Design the rear end of a drone's fuselage, including the fin that steadies its heading at 12 m/s. All distances run from the seam with the fuselage shells, which are 1.2 mm thick and there measure 206 mm across and about 201 mm high inside. Four 3.4 mm holes in the lower shell lie 9 mm ahead of the seam, two in its floor 34 mm to each side of the middle and two in its sides 66 mm above the floor, and the removable upper shell needs a 7 x 8 mm catch receptacle on the centre line, also 9 mm ahead. The end may reach 338 mm behind the seam and 476 mm above the shells' floor. It also carries a push switch with an M12 barrel 12 mm long and a 3 mm nut, which a person must reach without coming near the rotor ducts: these have a radius of 400 mm, with centres 512 mm to each side and 62 mm ahead. Rain must run out. Fifty a year.

A cone with a hollow fin on top has no simple direction of draw, and 50 a year pay for no split tool. I therefore print cone and fin together in nylon powder, then fill and paint them. This also saves a joint at the fin's root.

A 12 m/s side wind puts only about 3 N on the fin, so 1.2 mm walls are enough. The fin's hollow opens into the cone, which lets the powder out. It stops about 14 mm short of the trailing edge, where the fin is still 4 mm thick at its tip and 12 mm near its root. Two walls would fit there, but a solid edge stands knocks better and leaves no narrow slit for powder to cake in.

A lip reaches under the shells, with four screw bosses and one for the catch. The switch sits on the underside, 255 mm behind the seam and about 200 mm outside the nearest duct. There a 20 mm boss thickens the wall to 3 mm, so that the nut clamps on something solid. A 4 mm hole near the seam drains the floor.

The part in build123d (millimetres):

```python
"""Tail. The seam lies at y = 560 and the tail runs toward +y; the shells' floor is at z = 424. The belly is the lower shell, the cover the upper one."""

import math
from bisect import bisect
from functools import cache
from build123d import *

DOWN = (Align.CENTER, Align.CENTER, Align.MAX)
PILOT = 2.3
LEAD_IN, GLUE = 0.5, 0.1
HULL = [
    (-835, 506, 8, 508, 7, 509, 4, 510, 7, 502),
    (-828, 506, 33, 513, 30, 518, 17, 521, 30, 494),
    (-805, 507, 63, 522, 59, 535, 36, 541, 58, 484),
    (-760, 511, 95, 537, 88, 558, 54, 567, 87, 466),
    (-690, 520, 112, 557, 102, 585, 62, 596, 104, 443),
    (-600, 536, 110, 575, 100, 603, 63, 616, 106, 427),
    (-500, 545, 105, 585, 96, 609, 63, 627, 102, 424),
    (-420, 545, 111, 585, 99, 611, 63, 636, 104, 424),
    (-340, 545, 132, 585, 104, 613, 63, 649, 107, 424),
    (-260, 545, 175, 586, 110, 616, 62, 665, 110, 424),
    (-190, 545, 224, 588, 115, 619, 60, 679, 112, 424),
    (-110, 545, 255, 590, 119, 621, 57, 686, 112, 424),
    (0, 545, 264, 592, 120, 622, 52, 686, 112, 424),
    (110, 545, 256, 591, 118, 622, 46, 676, 112, 424),
    (190, 545, 222, 589, 113, 621, 41, 663, 112, 424),
    (260, 545, 172, 587, 108, 620, 37, 650, 110, 424),
    (340, 545, 130, 585, 102, 620, 36, 638, 107, 424),
    (420, 545, 110, 585, 99, 621, 38, 631, 104, 424),
    (500, 545, 104, 585, 97, 620, 42, 628, 101, 424),
    (570, 545, 103, 584, 96, 618, 44, 625, 99, 424),
    (680, 550, 94, 582, 87, 610, 42, 618, 86, 455),
    (790, 562, 64, 581, 59, 598, 29, 605, 56, 512),
    (855, 572, 31, 580, 28, 588, 14, 592, 27, 554),
    (872, 575, 8, 577, 7, 578, 4, 579, 7, 571)]
TAIL_SEAM = 560
SEAM_GAP = 0.3
SKIN = 1.2
LIP_L, LIP_T, LIP_PLAY, LIP_SCREW, LIP_BOSS_D, LIP_BOSS_H, LIP_BOSS_PLAY = 16, 1.6, 0.6, 9, 9, 9, 0.2
LIP_SCREWS = (0.18, 0.455, 0.545, 0.82)  # round the belly from chine to chine: two in its sides, two in its floor
RECEPTACLE_D = 7
RECEPTACLE_BOSS_D = 12
DRAIN_D = 4
FIN_WALL = 1.2
FIN = [(590, 567, 826, 52), (612, 570, 820, 42), (626, 578, 812, 29), (644, 596, 807, 21), (680, 626, 812, 18), (730, 662, 822, 15), (780, 699, 833, 11)]  # z, leading and trailing edge, thickness
SWITCH_Y, SWITCH_HOLE, SWITCH_BOSS_D, SWITCH_BOSS_T = 815, 12.2, 20, 3  # under the tail, outside all rotors


def sin(degrees):
    return math.sin(math.radians(degrees))


def cos(degrees):
    return math.cos(math.radians(degrees))


def between(rows, at):
    """The row at a place, on curves that pass through the given rows and never overshoot them."""
    def rate(i):
        return [(v - u) / (rows[i + 1][0] - rows[i][0]) for u, v in zip(rows[i], rows[i + 1])]

    def slope(i):
        if i in (0, len(rows) - 1):
            return rate(min(i, len(rows) - 2))
        return [2 * p * q / (p + q) if p * q > 0 else 0 for p, q in zip(rate(i - 1), rate(i))]

    k = min(max(bisect([r[0] for r in rows], at) - 1, 0), len(rows) - 2)
    h = rows[k + 1][0] - rows[k][0]
    t = (at - rows[k][0]) / h
    return [(1 + 2 * t) * (1 - t) ** 2 * a + t * (1 - t) ** 2 * h * p + t * t * (3 - 2 * t) * b + t * t * (t - 1) * h * q
            for a, b, p, q in zip(rows[k], rows[k + 1], slope(k), slope(k + 1))]


def steps(first, last, count):
    return [first + (last - first) * k / count for k in range(count + 1)]


def hull_point(y, side, u):
    """The inside of the skin at y; side 1 lies above the chine, -1 below; u runs from the left chine (0) to the right (1)."""
    _, chine, w, root, body, shoulder, spine, top, belly, bottom = between(HULL, y)
    if side > 0:
        edge, rise = 0.6 * (root - chine), top - shoulder
        half = [(w, chine), (w - 0.07 * edge, chine + edge), (body + 0.2 * (w - body), root), (0.96 * body, shoulder),
                (spine + 0.35 * (body - spine), shoulder + 0.3 * rise), (spine, top - 0.06 * rise), (0, top + 0.02 * rise)]
    else:
        deep = chine - bottom
        half = [(w, chine), (w - 0.014 * deep, chine - 0.2 * deep), (belly + 0.1 * (w - belly), chine - 0.4 * deep),
                (belly - 0.04 * deep, chine - 0.75 * deep), (0.85 * belly, bottom), (0, bottom)]
    net = [Vector(x, y, z) for x, z in half] + [Vector(-x, y, z) for x, z in half[-2::-1]]
    spans = len(net) - 2
    k = min(max(int(u * spans), 0), spans - 1)
    t = u * spans - k
    start = net[k] if k == 0 else (net[k] + net[k + 1]) / 2
    end = net[k + 2] if k == spans - 1 else (net[k + 1] + net[k + 2]) / 2
    return start * (1 - t) ** 2 + net[k + 1] * (2 * t * (1 - t)) + end * (t * t)


def hull_normal(y, side, u):
    across = hull_point(y, side, u + 1e-4) - hull_point(y, side, u - 1e-4)
    along = hull_point(y + 1, side, u) - hull_point(y - 1, side, u)
    return (along.cross(across) * side).normalized()


def hull_at(y, side, u, out):
    """The point in the section at y that lies so far outside the skin's inner face."""
    on_chine = u in (0, 1)
    n = hull_normal(y, 1 if on_chine else side, u)
    return hull_point(y, side, u) + Vector(n.X, 0, 0 if on_chine else n.Z) * (out / max(n.X ** 2 + n.Z ** 2, 0.7))


def hull_edge(y, side, out, first=0, last=1, count=None):
    count = count or (44 if side > 0 else 36)
    return Edge.make_spline([hull_at(y, side, u, out) for u in steps(first, last, count)], parameters=list(range(count + 1)))


def hull_section(y, out):
    return Wire([hull_edge(y, 1, out), hull_edge(y, -1, out)])


@cache
def hull_end(tip, seam, out):
    """The nose or the tail as one solid, with its sections closer together toward the tip."""
    return Solid.make_loft([Pos(0, math.copysign(1, seam) * out * (1 - t) ** 3) * hull_section(tip + (seam - tip) * t ** 1.8, out) for t in steps(0, 1, 16)])


def skin_seat(y, side, u):
    """A plane on the outside of the skin, for the head of a screw."""
    n = hull_normal(y, side, u)
    return Plane(hull_point(y, side, u) + n * SKIN, z_dir=n)


def lip_seats(seam):
    """Where the cover (first) and the belly are fastened to the lip of the nose or the tail."""
    y = seam - math.copysign(LIP_SCREW, seam)
    return [skin_seat(y, 1, 0.5), *[skin_seat(y, -1, u) for u in LIP_SCREWS]]


def switch_seat():
    return skin_seat(SWITCH_Y, -1, 0.5).offset(LEAD_IN)


def end_cone(tip, seam):
    """A hollow nose or tail, with the lip that reaches under cover and belly."""
    way = math.copysign(1, seam)
    rim = seam + way * SEAM_GAP
    with BuildPart(mode=Mode.PRIVATE) as cone:
        add(hull_end(tip, rim, SKIN))
        add(hull_end(tip - way * 2 * SKIN, rim - way, 0), mode=Mode.SUBTRACT)
        root = rim + way * 3
        extrude(Face(hull_section(root, SKIN / 2), [hull_section(root, -LIP_PLAY - LIP_T - 1)]), 3, dir=(0, -way, 0))
        extrude(Face(hull_section(rim, -LIP_PLAY), [hull_section(rim, -LIP_PLAY - LIP_T)]).moved(Pos(0, 2 * way)), LIP_L + 2, dir=(0, -way, 0))
        stud, *screws = lip_seats(seam)
        with BuildPart():  # the belly's bosses are trimmed straight, so that they slide into it
            with Locations(*screws):
                Cylinder(LIP_BOSS_D / 2, SKIN + LIP_BOSS_H, align=DOWN)
            extrude(Face(hull_section(rim, -LIP_BOSS_PLAY)), LIP_L, dir=(0, -way, 0), mode=Mode.INTERSECT)
        with Locations(*screws):
            Cylinder(PILOT / 2, SKIN + LIP_BOSS_H, align=DOWN, mode=Mode.SUBTRACT)
        with Locations(stud.offset(-SKIN - LIP_BOSS_PLAY)):
            Cylinder(RECEPTACLE_BOSS_D / 2, LIP_BOSS_H, align=DOWN)
            Cylinder((RECEPTACLE_D + GLUE) / 2, LIP_BOSS_H, align=DOWN, mode=Mode.SUBTRACT)
        with Locations(skin_seat(root + way * DRAIN_D, -1, 0.5)):
            Cylinder(DRAIN_D / 2, 4 * SKIN, mode=Mode.SUBTRACT)
    return cone.part


def fin_body(wall, heights):
    sections = []
    for z in heights:
        _, front, rear, thick = between(FIN, z)
        front, rear, half = front + 2 * wall, rear - 12 * wall, thick / 2 - wall
        points = [Vector(half * sin(a) * (0.93 + 0.36 * cos(a)), (front + rear) / 2 - (rear - front) / 2 * cos(a), z) for a in range(0, 360, 20)]
        sections.append(Wire([Edge.make_spline(points, periodic=True, parameters=list(range(19)))]))
    return Solid.make_loft(sections)


@cache
def make_tail():
    """Tail cone and fin in one."""
    foot, top = FIN[0][0], FIN[-1][0]
    with BuildPart() as tail:
        add(end_cone(HULL[-1][0], TAIL_SEAM))
        add(fin_body(0, steps(foot, top, 16)) - hull_end(HULL[-1][0] - SKIN, TAIL_SEAM - 30, SKIN / 2))
        add(fin_body(FIN_WALL, steps(foot - 4, top - 2, 16)), mode=Mode.SUBTRACT)
        with Locations(switch_seat()):
            Cylinder(SWITCH_BOSS_D / 2, SWITCH_BOSS_T, align=DOWN)
            Cylinder(SWITCH_HOLE / 2, SWITCH_BOSS_T, align=DOWN, mode=Mode.SUBTRACT)
    return tail.part


result = make_tail()
```
